This jaw clamps a microplate on a small lift, and fixed parts of the machine open it as the lift moves. Datum: its 3 mm pivot pin; sizes in mm.
- Runs in a slot 6.2 wide.
- The plate's skirt starts 9 above the pin. Open, the jaw's face stands 1 behind the pin there, 86.8 from the fence that it clamps the plate against; it closes about 2 forward, in 11.8 degrees.
- A leaf spring presses down with 6 to 9 N, 10 ahead of the pin and 6.5 above it.
- A fixed round-nosed cam, 10 in diameter with a 4 radius at its nose, stands 3.5 behind the pin, and 24 below it when the lift is down. It must hold the jaw open for the first 18 of lift and let it grip by 28.
- At the top of the lift, a deck's underside comes to 13.5 below the pin, from 8 behind it rearward. It must open the jaw again.
- The whole jaw passes a slot ending 17.5 behind the pin.
- Splashes of ethanol; 300 a year.

All the jobs lie in one plane, so the jaw is a flat profile milled from 303 stainless, 6 mm thick. That leaves 0.1 mm a side in the slot. The pivot hole is 3.05 mm.

- **Toe:** it reaches 11 mm forward, under the leaf. Spring and plate have nearly equal levers, so the plate feels about the spring's force.
- **Nose:** above the clamping face it leans back, so that a descending skirt is led in.
- **Tail:** its back face is straight down to 42 mm below the pin, which is 24 + 18, and keeps the jaw open over that lift. Then it slants forward to 50 mm, so the jaw closes gradually and is shut by 28 mm of lift. A slant that ends at 57 mm closes it too late: at 28 mm of lift the cam's nose still holds it 4 degrees short of shut, so a plate 85.48 mm wide is gripped only at 29 mm, and one 0.5 mm narrower at 33 mm.
- **Heel:** it stands 13 mm behind the pin, 5 mm of it under the deck. Shut, it swings back to 15.9 mm and still passes the slot.

Inside corners have 2.2 mm radius for a 4 mm cutter; outside corners have 0.6 mm.

The part in CadQuery (millimetres):

```python
"""Lift jaw."""

import cadquery as cq

JAW_W = 6
JAW_HOLE = 3.05
JAW = [(-3.5, 3), (-11, 3), (-11, 6.5), (-9.5, 6.5), (-7, 5), (0.5, 5), (1.2, 10.7), (5, 16), (7.5, 16), (3.5, 6)]  # toe and nose, from the pin
JAW += [(3.5, -13.5), (13, -13.5), (13, -15.5), (3.5, -17.5)]  # the deck meets this heel and opens the jaw at the top of the stroke
JAW += [(3.5, -42), (-9, -50), (-11, -48), (-3.5, -40)]  # the cam holds it open by this tail for the first 18 mm of lift


def is_hollow(a, b, c):
    return (b[0] - a[0]) * (c[1] - b[1]) - (b[1] - a[1]) * (c[0] - b[0]) > 0


def edge_at(points):
    return lambda e: (round(e.Center().y, 4), round(e.Center().z, 4)) in points


hollow = [b for a, b, c in zip(JAW[-1:] + JAW, JAW, JAW[1:] + JAW) if is_hollow(a, b, c)]
outer = [p for p in JAW if p not in hollow]

jaw = cq.Workplane("YZ").polyline(JAW).close().extrude(JAW_W / 2, both=True)
jaw = jaw.edges("|X").filter(edge_at(hollow)).fillet(2.2)
jaw = jaw.edges("|X").filter(edge_at(outer)).fillet(0.6)
jaw = jaw.faces(">X").workplane(origin=(0, 0, 0)).hole(JAW_HOLE)

result = jaw
```
